A 630 VA transformer needs the larger part of its iron circuit. A straight bar of the same iron closes it. Datum: the centre of the coil, with x along its bore.

- Coil former: bore 50.3 x 60.3 mm at its narrowest, 74.6 mm long, flanges 98.7 mm wide. It slides on from the open end.
- Closing bar: 25 x 150 x 60 mm, its inner face at x = 37.5. It is joined to this part for good, on the outer sides, and nothing may stand out past y = ±75.
- Two M5 clamping bolts pass through at (-50, ±62.5).
- Excitation is 0.87 V a turn at 50 Hz. Flux density must stay under 1.4 T.
- Material waste must be low; 20,000 sets a year.

With 0.87 V a turn, a tongue of 50 x 60 mm works at 1.36 T, allowing 4% of its height for varnish and gaps. That suits M400-50A, stamped at 0.5 mm and stacked 60 mm high.

Each outer leg carries half the flux, so it is 25 mm wide, and so is the yoke. The windows are 25 x 75 mm. Two Es punched tip to tip enclose two strips of 25 x 150 mm, exactly the closing bars, so little sheet is lost.

Each leg's tip has half of a shallow groove, 0.8 mm deep, on its outer side. The weld to the bar lies in it and stays 0.4 mm below the side face. The two beads do tie the sheets into a loop, but the tongue's flux returns through the legs inside that loop, so the net flux is nil.

The bolt holes are punched at 5.5 mm, with nothing tapped in the sheets.

CAD program (CadQuery, mm):

```python
"""E stack. keepBottom gives the E stack, keepTop the I stack."""

import cadquery as cq

CORE_W = 150
STACK = 60
TONGUE, LEG, WINDOW = CORE_W / 3, CORE_W / 6, CORE_W / 2
CORE_X = WINDOW / 2 + LEG
SEAM_W, SEAM_DEEP, BEAD_W = 7, 0.8, 4  # weld groove; its bead is drawn as part of the sheets
FIX_X, FIX_Y = CORE_X - LEG / 2, CORE_W / 2 - LEG / 2
CLEAR_D = 5.5
EARTH_X = 45
FIXINGS = [(x, y) for x in (FIX_X, -FIX_X) for y in (-FIX_Y, FIX_Y)]
BOLTS = [*FIXINGS, (EARTH_X, 0)]


def laminations():
    """E and I together, with the grooves and beads of the two welds."""
    windows = (
        cq.Workplane("XY")
        .rarray(1, TONGUE + LEG, 1, 2)
        .rect(WINDOW, LEG)
        .extrude(STACK / 2, both=True)
    )
    seams = cq.Workplane("XY", origin=(WINDOW / 2, 0, 0))
    grooves = (
        seams.rarray(1, CORE_W, 1, 2)
        .rect(SEAM_W, 2 * SEAM_DEEP)
        .extrude(STACK / 2, both=True)
    )
    beads = (
        cq.Workplane("XY", origin=(WINDOW / 2, 0, 0))
        .rarray(1, CORE_W - 2 * SEAM_DEEP, 1, 2)
        .ellipse(BEAD_W / 2, SEAM_DEEP / 2)
        .extrude(STACK / 2, both=True)
    )
    return (
        cq.Workplane("XY")
        .box(2 * CORE_X, CORE_W, STACK)
        .faces(">Z")
        .workplane(origin=(0, 0, 0))
        .pushPoints(BOLTS)
        .hole(CLEAR_D)
        .cut(windows)
        .cut(grooves)
        .union(beads)
    )


result = (
    laminations()
    .copyWorkplane(cq.Workplane("YZ", origin=(WINDOW / 2, 0, 0)))
    .split(keepBottom=True)
)
```
